A toy's gear shift is held by a needle that drops into a worm. You design the needle only; a plastic rocker is moulded round it.

The needle points at the worm's axis. The worm is 3.3 mm in radius, and its plain groove is 1.0 wide with a floor at radius 1.9. The rocker swings 10° about a pin 10.5 from the worm's axis, square to the needle, which moves the tip about 1.9 toward the axis. Swung out, the needle must clear the worm; swung in, it must reach down into the groove.

With the rocker out, its block of plastic lies from 5.7 to 10.0 from the worm's axis. It is 4.5 high, and the needle's line is 3.2 above its back face. If the shift jams, the worm pushes the tip sideways with up to 25 N. The needle may neither turn nor pull out. 100,000 a year.

The groove is 1.0 mm wide, so the wire is 0.8. With the rocker out the tip stands 3.9 from the axis, 0.6 clear of the worm. Swung in it comes to about 2.0, just above the groove's floor.

That leaves 1.8 mm of wire outside the plastic. A jam bends it with 25 × 1.8 = 45 N mm, and a 0.8 mm round has a section modulus of 0.05 mm³, so the stress is about 900 MPa. Mild steel would stay bent; hard-drawn spring wire springs back.

A straight pin could turn or slip out of the plastic. One right-angle bend inside the block locks it both ways. The long leg is 4.7 mm to the corner and the short one 3.2, down to the rocker's back face. The bend's radius is 1.4 at the wire's centre. It is a single bend in cut wire, with no head or thread.

The model, in OpenSCAD:

```openscad
// Needle. Bent wire: the short leg and the bend lie in the rocker, the long one points at the worm.
// The worm's axis runs along z at x = 0, y = -8.6, and the rocker's back face is at z = -9.1.

$fn = 96;

WALL = 1.3;
GAP = 0.3;  // end play between moulded faces
CASE_RIGHT = -10.7;
FLOOR_RIGHT = CASE_RIGHT + WALL;
NEEDLE_X = -5.9;
NEEDLE_D = 0.8;
NEEDLE_BEND = 1.4;
NEEDLE_TIP = 3.9;
NEEDLE_HEEL = 8.6;
ROCKER_X = FLOOR_RIGHT + GAP;
eps = 0.005;  // overlap of the legs with the bend

module short_leg() {
    translate([0, 0, ROCKER_X])
        cylinder(d = NEEDLE_D, h = NEEDLE_X - NEEDLE_BEND - ROCKER_X + eps);
}

module bend() {
    translate([0, -NEEDLE_BEND, NEEDLE_X - NEEDLE_BEND])
        rotate([90, 0, 90])
            rotate_extrude(angle = 90)
                translate([NEEDLE_BEND, 0])
                    circle(d = NEEDLE_D);
}

module long_leg() {
    translate([0, NEEDLE_TIP - NEEDLE_HEEL, NEEDLE_X])
        rotate([-90, 0, 0])
            cylinder(d = NEEDLE_D, h = NEEDLE_HEEL - NEEDLE_TIP - NEEDLE_BEND + eps);
}

union() {
    short_leg();
    bend();
    long_leg();
}
```
